At 24,000 rpm, nose down in wood and metal dust, a router spindle has to keep its front bearing clean and its grease inside. Design the ring that turns with the shaft in front of that bearing. It must run for years without service.

All distances are forward from the bearing's front face:

- **Shaft:** 17.005 mm journal up to 1.8 mm. The ring goes on over an M17 thread.
- **Bearing:** the inner ring's face is 22.9 mm outside. The outer ring stands still and opens to 30.9 mm.
- **Locknut:** 26 mm in diameter. It clamps the bearing through this ring with about 10 N m / (0.2 x 17 mm) = 3 kN.
- **Fixed cover:** 31 mm bore up to 3.5 mm, where a step narrows it to 26.4 mm.

A hard pull on the cutter moves the shaft 0.2 mm forward. Run-out at the cutter's seat may be 0.01 mm. Yearly need: 3,000.

A rubbing lip at this diameter would run at π x 0.0306 x 400 = 38 m/s, dry and in dust. So the ring seals by narrow gaps alone.

Its disc is 30.6 mm across, which leaves 0.2 mm all round in the cover and covers nearly all of the bearing's opening. The ring is 3 mm long. That leaves 0.5 mm to the cover's step, and still 0.3 mm when the shaft is pulled forward.

The ring also passes the locknut's 3 kN to the bearing. A 22 mm hub, 0.8 mm high, presses on the inner ring only and holds the disc that far in front of the bearing.

I turn it from C45 bar and grind both faces parallel, because a wedge-shaped ring under that force would tilt the bearing's inner ring and add run-out. The 17.03 mm bore slides over the thread and centres on the journal with 0.025 mm of play. A 0.2 mm chamfer at the hub's end helps it on.

The part in build123d (millimetres):

```python
"""Seal ring. Its front face, against the locknut, is z = 0; the bearing's front face is at z = 3."""

from math import dist
from build123d import *

SLIP = 0.03  # bore over the nominal 17 mm; leaves 0.025 of play on the 17.005 journal
FRONT_BORE, FRONT_D, FRONT_W, *_ = FRONT_BEARING = (17, 35, 10, 5.2, 13)  # 7003C
RING_D, RING_L, RING_HUB, RING_DISC_L = 30.6, 3, 22, 2.2
RING_OUTSIDE = [(RING_D, 0), (RING_D, RING_DISC_L), (RING_HUB, RING_DISC_L), (RING_HUB, RING_L)]
RING_BORE = [(FRONT_BORE + SLIP, 0), (FRONT_BORE + SLIP, RING_L, 0.2)]


def chamfered(outline):
    """A closed outline as (radius, z) points, with its chamfers cut."""
    corners = [(p[0] / 2, p[1]) for p in outline]
    points = []
    for k, (corner, given) in enumerate(zip(corners, outline)):
        if len(given) == 2:
            points.append(corner)
            continue
        for other in (corners[k - 1], corners[(k + 1) % len(corners)]):
            points.append(tuple(a + (b - a) * given[2] / dist(corner, other) for a, b in zip(corner, other)))
    return points


def section(outside, bore=None):
    """Half section of a turned piece, solid if it has no bore."""
    bore = bore or [(0, outside[0][1]), (0, outside[-1][1])]
    with BuildSketch(Plane.XZ) as half:
        Polygon(*chamfered(bore + outside[::-1]), align=None)
    return half.sketch


with BuildPart() as ring:
    revolve(section(RING_OUTSIDE, RING_BORE), Axis.Z)

result = ring.part
```
